A small indoor robot runs on two wheels that lean 45°, so each tyre stands on the corner of its tread. Origin: wheel centre.

- Rim: 54.4 mm diameter, 14.5 mm wide, with four rebates at 0°, 90°, 180° and 270°, each 14.2 mm wide, 2 mm along the axis and 1.3 mm deep, in the middle of the rim's width.
- Ball cups on the wheel: 6.05 mm radius, centred 20.5 mm from the axis and 7.25 mm outward, at 45° between the rebates. They must clear the floor by at least 0.5 mm.
- Load: 2.5 N on the floor, 0.07 N m at motor stall, without creeping round the rim.
- Grip on table tops and smooth floors; fitted by hand, no glue.
- 20,000 a year.

Grip and fitting by hand both ask for something elastic. TPE does that and runs in an ordinary injection mould.

The bore is 53.2 mm, so the tyre stretches 2 percent onto the rim. Stretch alone may creep under stall torque, so four lugs, 14 mm wide and 2 mm thick, sit in the rebates.

The floor clearance sets the outside. With 60.5 mm across the tread edge and 15.2 mm of width, the corner reaches (29.95 + 7.6) / √2 = 26.55 mm below the wheel centre. A cup reaches 25.7 mm, so 0.9 mm is left.

Twenty cross grooves, 0.7 mm deep at the tread edge and about 1 mm at the middle, break up the tread. A groove under a cup would lose some of that clearance. The lugs therefore lie under grooves, which puts a full block of tread at each 45° position.

The mould parts round the middle of the tread, along a small bead and away from the corner that runs on the floor.

The part in CadQuery (millimetres):

```python
"""Tyre, about the wheel's centre, with the axle along z.

It is drawn turned by 9 degrees: its lugs stand at 9, 99, 189 and 279 degrees, and go into the rebates at 0, 90, 180 and 270.
"""

import cadquery as cq

PITCH = 29
GRID = PITCH / 2
WHEEL_W = GRID
TYRE_D, TYRE_W, TYRE_CROWN, TYRE_EDGE = 60.5, 15.2, 0.25, 0.3  # leaning at 45 degrees, it keeps the cups 0.9 off the floor
TYRE_SEAM = (0.5, 0.1)  # the bead round its middle
TREADS, TREAD_R, TREAD_DEPTH = 20, 1.3, 0.7
TREAD_PHASE = 180 / TREADS  # the lugs lie under grooves, which brings a block of tread beside each cup
RIM_D = 54.4
TYRE_BORE = 53.2  # 2 % under the rim
KEY_W, KEY_T, KEY_DEPTH = 14, 2, 1.2  # the tyre's lugs; the depth counts from the rim's radius, so they stand 0.6 out of the bore


def tyre_keys(play):
    ring = cq.Workplane("XY").circle(RIM_D / 2 + 0.5).circle(RIM_D / 2 - KEY_DEPTH - play).extrude(KEY_T / 2, both=True)
    return (
        cq.Workplane("XY")
        .box(KEY_W + 2 * play, TYRE_D, KEY_T)
        .box(TYRE_D, KEY_W + 2 * play, KEY_T)
        .intersect(ring)
    )


outer, side, (seam_w, seam_h) = TYRE_D / 2, TYRE_W / 2, TYRE_SEAM
half = [(TYRE_BORE / 2, WHEEL_W / 2 - 1.5), (RIM_D / 2, WHEEL_W / 2), (RIM_D / 2 + TYRE_EDGE, side), (outer - TYRE_EDGE, side), (outer, side - TYRE_EDGE),
        (outer + TYRE_CROWN, seam_w / 2)]
grooves = (
    cq.Workplane("XY")
    .polarArray(outer + TREAD_R - TREAD_DEPTH, TREAD_PHASE, 360, TREADS)
    .circle(TREAD_R)
    .extrude(WHEEL_W, both=True)
)

result = (
    cq.Workplane("XZ")
    .polyline([*half, (outer + TYRE_CROWN + seam_h, 0), *[(r, -z) for r, z in half[::-1]]])
    .close()
    .revolve(360, (0, 0, 0), (0, 1, 0))
    .cut(grooves)
    .union(tyre_keys(0).rotate((0, 0, 0), (0, 0, 1), TREAD_PHASE))
)
```
